A robot's body turns by driving a 24-tooth, module 3 pinion round a fixed gear, at 180 mm between centres; design that fixed gear, 200 a year. It sits on the inner ring of a slewing bearing with a 210 mm bore and sixteen M12 threads on a 240 mm circle. With z = 0 on that ring's top, the pinion's teeth span z = 1.5 to 35.5, the roof above is at z = 38, the turning outer ring starts at 297 mm diameter, and a 100 mm cable tube turns in the middle. The pinion peaks at 400 N m, the room is greased, and the gear must come off again for service.

The centre distance fixes the count: 2 × 180 / 3 - 24 = 96 teeth. The peak force at the teeth is 400 / 0.036 = 11.1 kN. Over a 32 mm face that bends a tooth with 11,100 / (32 × 3 × 0.446) = 260 MPa, which mild steel S235 wouldn't bear. I use 42CrMo4, turned and hobbed, with induction-hardened teeth.

A ground pilot, 8 mm long, centres the gear in the bearing's bore. Above it a 2 mm land, 276 mm across, lifts the teeth clear of the ring. The gear ends at z = 34, 4 mm under the roof.

Eight M12 are enough: 1,600 N m at the gear is 1,600 / (8 × 0.12) = 1.7 kN sideways on each. The push at the teeth, 11.1 / cos 20° = 11.8 kN, adds 11.8 / 8 = 1.5 kN, as the pilot has play and takes none of it until the gear slips. That makes at most 3.2 kN, and an 8.8 screw tightened to 40 kN holds 0.1 × 40 = 4 kN by friction, even on greasy faces. Their heads sink 13 mm, so they stay below the top face. Four M8 threads take jack screws that push the gear off its pilot. The 190 mm bore leaves the cable tube plenty of room.

The model, in build123d:

```python
"""Waist gear."""

import math
from collections import namedtuple
from build123d import *

LEAD_IN = 0.5
PILOT_PLAY = 0.04
PITCH = {3: 0.5, 4: 0.7, 5: 0.8, 6: 1, 8: 1.25, 10: 1.5, 12: 1.75, 16: 2}
CLEAR = {3: 3.4, 4: 4.5, 5: 5.5, 6: 6.6, 8: 9, 10: 11, 12: 13.5, 16: 17.5}
DRILL_POINT = 118
PAD_D = 278
SLEW_BORE = 210
SLEW_PCD = (240, 350)
WAIST_MODULE = 3
WAIST_TEETH = 96
WAIST_BACKLASH = 0.04
GEAR_TURN = 180 / WAIST_TEETH
Z = Vector(0, 0, 1)
CUT = Mode.SUBTRACT


def point(place, x=0, y=0, z=0):
    return (place * Pos(x, y, z)).position


def heading(place, x=0, y=0, z=1):
    return point(place, x, y, z) - place.position


def polar(radius, angle):
    return radius * math.cos(math.radians(angle)), radius * math.sin(math.radians(angle))


def circle_of(count, pcd, z=0, start=0, place=Location()):
    return [point(place, *polar(pcd / 2, start + 360 * k / count), z) for k in range(count)]


def outline(points):
    return Face(Wire.make_polygon([Vector(p) for p in points]))


def disc(d, x=0, y=0):
    return Face(Wire.make_circle(d / 2, Plane((x, y, 0))))


def lift(face, z0, z1, draft=0, mode=Mode.ADD, place=Location()):
    """Extrudes a face of the XY plane from z0 to z1; with draft it narrows on the way."""
    face = face.moved(place * Pos(0, 0, z0))
    extrude(face if face.normal_at().dot(heading(place)) * (z1 - z0) > 0 else -face, abs(z1 - z0), taper=draft, mode=mode)


def rod(d, z0, z1, mode=Mode.ADD, place=Location()):
    lift(disc(d), z0, z1, 0, mode, place)


def spin(points, mode=Mode.ADD, place=Location()):
    """Revolves a half section (radius, z) about the place's z."""
    revolve(outline([point(place, r, 0, z) for r, z in points]), Axis(place.position, heading(place)), mode=mode)


Holes = namedtuple("Holes", "points way d depth through pitch reamed sink pointed", defaults=(False,))  # a pointed sink ends in its drill's cone


def drilled(points, way, d, depth, through=True, sink=None):
    """Holes from points along way; sink is a counterbore's diameter and depth."""
    return Holes([Vector(p) for p in points], Vector(way), d, depth, through, None, False, sink)


def tapped(points, way, size, depth, through=False):
    d, pitch = size if isinstance(size, tuple) else (size, PITCH[size])
    return Holes([Vector(p) for p in points], Vector(way), d, depth, through, pitch, False, None)


def first_drill(holes):
    """Diameter and depth of the drill that goes ahead of a tap or reamer."""
    if holes.pitch:
        d = holes.d - holes.pitch
        return round(d + 0.01, 1) if d < 13 else round(2 * d) / 2, holes.depth + (0 if holes.through else 3 * holes.pitch)
    if holes.reamed:
        return round(holes.d - (0.2 if holes.d < 13 else 0.5), 1), holes.depth + (0 if holes.through else 0.5)
    return holes.d, holes.depth


def drill(*groups):
    cutters = []
    for holes in groups:
        sizes = {(holes.d, holes.depth + holes.through), holes.sink} | (set() if holes.through else {first_drill(holes)})
        cutters += [Solid.make_cylinder(d / 2, depth + 1, Plane(p - holes.way, z_dir=holes.way)) for d, depth in sizes - {None} for p in holes.points]
        if holes.pointed:
            r, depth = holes.sink[0] / 2, holes.sink[1]
            cutters += [Solid.make_cone(r, 0, r / math.tan(math.radians(DRILL_POINT / 2)), Plane(p + holes.way * depth, z_dir=holes.way)) for p in holes.points]
    add(cutters, mode=CUT)


Turned = namedtuple("Turned", "outer inner grooves recesses thread cones mouths", defaults=((), (), (), None, {}, {}))  # cones and mouths: at a z, the length and fall of a long lead-in


def steps(start, *runs):
    """Diameters along z: each run is (diameter, where it ends)."""
    return [(d, a, b) for (d, b), a in zip(runs, [start, *(b for _, b in runs)])]


def contour(piece, inside):
    """One side of a turned piece from its low end up, as (radius, z), with every outer edge chamfered."""
    runs, sign, points = (piece.inner if inside else piece.outer), (1 if inside else -1), []
    for k, (d, z0, z1) in enumerate(runs):
        for z, way, other, end in ((z0, 1, k - 1, 0), (z1, -1, k + 1, -1)):
            wall = piece.outer[end][0] - (piece.inner[end][0] if piece.inner else 0)
            drop = sign * (runs[other][0] - d) if 0 <= other < len(runs) else wall
            edge = min(LEAD_IN, math.floor(drop * 10 / 6) / 10, math.floor((z1 - z0) * 10 / 3) / 10) if d else 0
            length, fall = (piece.mouths if inside else piece.cones).get(z, (edge, edge))
            points += [(d / 2 + sign * fall, z), (d / 2, z + way * length)][::way] if drop > 0 and fall >= 0.2 else [(d / 2, z)]
    return points


def turn(piece):
    """Revolves a turned piece and sinks its grooves (outside) and recesses (inside)."""
    bore = contour(piece, True) if piece.inner else [(0, piece.outer[0][1]), (0, piece.outer[-1][2])]
    spin(contour(piece, False) + bore[::-1])
    for d, z0, z1 in piece.grooves:
        spin([(d / 2, z0), (d, z0), (d, z1), (d / 2, z1)], CUT)
    for d, z0, z1 in piece.recesses:
        rod(d, z0, z1, CUT)


def involute(radius, pitch_radius, angle=20):
    """The angle by which a flank at radius lies behind its pitch point."""
    pressure = math.radians(angle)
    here = math.acos(min(1, pitch_radius * math.cos(pressure) / radius))
    return math.tan(here) - here - math.tan(pressure) + pressure


def spur_gap(module, teeth, backlash):
    """The face of one hobbed tooth gap, centred on +x."""
    r = module * teeth / 2
    radii = [r + module * k for k in (-1.25, -1.15, -1, -0.8, -0.5, 0, 0.5, 1, 1.2)]
    ease = [k * module * (1 + 8 / teeth) for k in (0.28, 0.08, 0.015)] + [0] * 6  # the root's fillet
    flank = [Vector(polar(p, math.degrees(math.pi / 2 / teeth + backlash / 2 / r + involute(p, r) - e / p))) for p, e in zip(radii, ease)]
    other = [Vector(p.X, -p.Y) for p in flank]
    return Face(Wire([Edge.make_line(other[0], flank[0]), Edge.make_spline(flank), Edge.make_line(flank[-1], other[-1]), Edge.make_spline(other[::-1])]))


def cut_teeth(gap, teeth, z0, z1):
    extrude([gap.moved(Location((0, 0, z0), (0, 0, 360 * k / teeth))) for k in range(teeth)], z1 - z0, dir=Z, mode=CUT)


GEAR_OD = WAIST_MODULE * (WAIST_TEETH + 2)
GEAR_HEIGHT = 34
GEAR_SINK = 13
WAIST_GEAR = Turned(steps(-8, (SLEW_BORE - PILOT_PLAY, 0), (PAD_D - 2, 2), (GEAR_OD, GEAR_HEIGHT)), steps(-8, (190, GEAR_HEIGHT)))
WAIST_GEAR_HOLES = drilled(circle_of(8, SLEW_PCD[0], GEAR_HEIGHT, -GEAR_TURN), -Z, CLEAR[12], GEAR_HEIGHT, sink=(20, GEAR_SINK))
GEAR_JACK_HOLES = tapped(circle_of(4, SLEW_PCD[0], GEAR_HEIGHT, 12), -Z, 8, GEAR_HEIGHT, True)

with BuildPart() as gear:
    turn(WAIST_GEAR)
    cut_teeth(spur_gap(WAIST_MODULE, WAIST_TEETH, WAIST_BACKLASH), WAIST_TEETH, 2, GEAR_HEIGHT)
    drill(WAIST_GEAR_HOLES, GEAR_JACK_HOLES)

result = gear.part
```
